- Floor plate of a 57 kg indoor reception robot; 120 a year. Datum: its centre, y to the rear.
- Wheels, 165 long, pass at |x| 205 to 245, y = 0. Motors, 80 wide, drop out beyond |x| = 110.
- Castors at (±130, ±178) sweep radius 46.
- M8: posts (±130, ±85), castor beams (±62, ±178).
- M6, from below: pivot blocks |x| 159.5 and 177.5, y -130 and -98; spring guides (±171, 76); weight (±28, 162).
- M4, from above: battery tray (±98, 97); six floor sensors at 0, ±52, ±128, 180° from the front, pairs 28 apart, 250 out.
- Bumper, below: M4 mounts (±203, ±108); M6 studs (±225, ±108), (0, ±222). Its switches: M3 (±56.6, ±201.6), (±64.4, ±209.4); leads (±50.6, ±215.4).
- Bumper leaves radius 263.
- When the robot leans, two side studs push up with 280 N each.

Nearly everything here is a hole in a flat plate, so I cut it by laser from 4 mm S235 and powder coat it. The screws that enter from above and the bumper's parts get threads in the plate itself, 32 in all, made in a jig. M6 still has four turns in 4 mm.

The disc is 520 across, 3 inside the bumper's limit. Notches open to the rim let wheels and motors drop out. They are 190 wide for the wheel and 88 for the motor, which leaves 4 on each side of the motor. Openings of 96 clear the castors' sweep by 2.

These cuts leave a neck about 60 wide between wheel notch and castor opening, and each side stud hangs outside it. There 280 N × 28 mm over 60 × 4 gives about 50 MPa. The weight comes down through the posts, so the plate is bent harder at their holes, where 77 is left between motor notch and castor opening: 280 N × 95 mm over 77 × 4 gives about 130 MPa, still under the steel's 235. Corners at the rim are rounded by 3, the inner ones of the notches by 8. The four where motor notch and wheel notch meet stay square, and are deburred with the other edges.

The model, in FreeCAD:

```python
"""Chassis plate."""

import math
import FreeCAD as App
import Part
from FreeCAD import Vector

GEARHEAD_X = 193
CHASSIS_R, CHASSIS_T = 260, 4
DRIVE_NOTCHES = [(108, 88), (199, 190)]  # for motor and wheel, open to the rim: where each begins, and its width
CASTOR_X = 130
CASTOR_ROWS = (-178, 178)
CASTOR_ROOM = 48
SPACER_X = 62
PIVOT_Y = -114
PIVOT_COLLAR = (28, 6)
BUSH_FLANGE = (24, 1)
BLOCK = 35
BLOCK_HOLES = [(x, y) for x in (-9, 9) for y in (-16, 16)]
BLOCK_X = GEARHEAD_X - PIVOT_COLLAR[1] - BUSH_FLANGE[1] - BLOCK / 2
SPRING_X = 171
SPRING_Y = 76
BATTERY_Y = 97
STRAP_SCREW_X = 98
STRAP_HOLES = [(side * STRAP_SCREW_X, BATTERY_Y) for side in (1, -1)]
WEIGHT_Y = 172
WEIGHT_HOLES = [(-28, -10), (28, -10)]
DROP_ANGLES = (-52, 0, 52, 128, 180, -128)
DROP_R = 238
DROP_HOLES = [(12, -14), (12, 14)]
POSTS = [(x, y) for x in (130, -130) for y in (-85, 85)]
END_WEB_Y = 202
END_WEB_TIP = 32
MOUNT_AT = (203, 108)
REST_AT = (225, 108)
STOP_STUD_Y = 222
PLUNGER_X = 40
PLUNGER_GAP = 1
BUMP_HOLES = [(28, -5.5), (28, 5.5)]
BUMP_LEAD_AT = (14, 0)
BUMP_LEAD_HOLE = 10
CLEAR = {3: 3.4, 4: 4.5, 5: 5.5, 6: 6.6, 8: 9}


def quartered(x, y):
    return [(side * x, end * y) for side in (1, -1) for end in (-1, 1)]


def shifted(centre, points):
    return [(centre[0] + x, centre[1] + y) for x, y in points]


def placed(x, y, angle=0):
    return App.Placement(Vector(x, y, 0), App.Rotation(Vector(0, 0, 1), angle))


DROP_BRACKETS = [placed(0, 0, angle - 90) * placed(DROP_R, 0) for angle in DROP_ANGLES]
BUMP_SWITCHES = [placed(0, 0, turn) * placed(side * PLUNGER_X, END_WEB_TIP / 2 - END_WEB_Y - PLUNGER_X, 90 - side * 45) * placed(PLUNGER_GAP, 0)
                 for turn in (0, 180) for side in (1, -1)]
BLOCK_SCREWS = [p for side in (1, -1) for p in shifted((side * BLOCK_X, PIVOT_Y), BLOCK_HOLES)]
SPRINGS = [(side * SPRING_X, SPRING_Y) for side in (1, -1)]
CASTORS_AT, SPACERS = ([(side * x, y) for y in CASTOR_ROWS for side in (1, -1)] for x in (CASTOR_X, SPACER_X))
DROP_SCREWS = [tuple(bracket.multVec(Vector(x, y, 0)))[:2] for bracket in DROP_BRACKETS for x, y in DROP_HOLES]
BUMP_SCREWS, BUMP_LEADS = ([tuple(switch.multVec(Vector(x, y, 0)))[:2] for switch in BUMP_SWITCHES for x, y in points] for points in (BUMP_HOLES, [BUMP_LEAD_AT]))
MOUNTS, RESTS, STOP_STUDS = quartered(*MOUNT_AT), quartered(*REST_AT), [(0, -STOP_STUD_Y), (0, STOP_STUD_Y)]
WEIGHT_SCREWS = shifted((0, WEIGHT_Y), WEIGHT_HOLES)
CHASSIS_TAPS = {3: BUMP_SCREWS, 4: MOUNTS + STRAP_HOLES + DROP_SCREWS, 6: STOP_STUDS + RESTS}


def holes(shape, points, d):
    """Cuts round holes through the plate."""
    cutters = []
    for x, y in points:
        cutter = Part.makeCylinder(d / 2, CHASSIS_T)
        # the seam faces the rim, so that it falls outside the plate where a hole is open
        cutter.Placement = placed(x, y, math.degrees(math.atan2(y, x)))
        cutters.append(cutter)
    return shape.cut(cutters)


def on_circle(shape, radius):
    """The upright edges of a plate that lie so far from its origin."""
    return [e for e in shape.Edges if abs(math.hypot(e.CenterOfMass.x, e.CenterOfMass.y) - radius) < 0.01]


def tapped(shape, taps):
    for size, points in taps.items():
        shape = holes(shape, points, size)
    return shape


plate = Part.makeCylinder(CHASSIS_R, CHASSIS_T)
for start, wide in DRIVE_NOTCHES:
    notch = Part.makeBox(CHASSIS_R, wide, CHASSIS_T, Vector(start, -wide / 2, 0))
    notch = notch.makeFillet(8, [e for e in notch.Edges if abs(e.CenterOfMass.z - CHASSIS_T / 2) < 0.01])
    plate = plate.cut(notch)
    plate = plate.cut(notch.rotated(Vector(0, 0, 0), Vector(0, 0, 1), 180))
plate = holes(plate, CASTORS_AT, 2 * CASTOR_ROOM).removeSplitter().Solids[0]
plate = plate.makeFillet(3, on_circle(plate, CHASSIS_R))
plate = holes(plate, POSTS + SPACERS, CLEAR[8])
plate = holes(plate, BLOCK_SCREWS + SPRINGS + WEIGHT_SCREWS, CLEAR[6])
plate = holes(plate, BUMP_LEADS, BUMP_LEAD_HOLE)
plate = tapped(plate, CHASSIS_TAPS)

result = plate
Part.show(result)
```
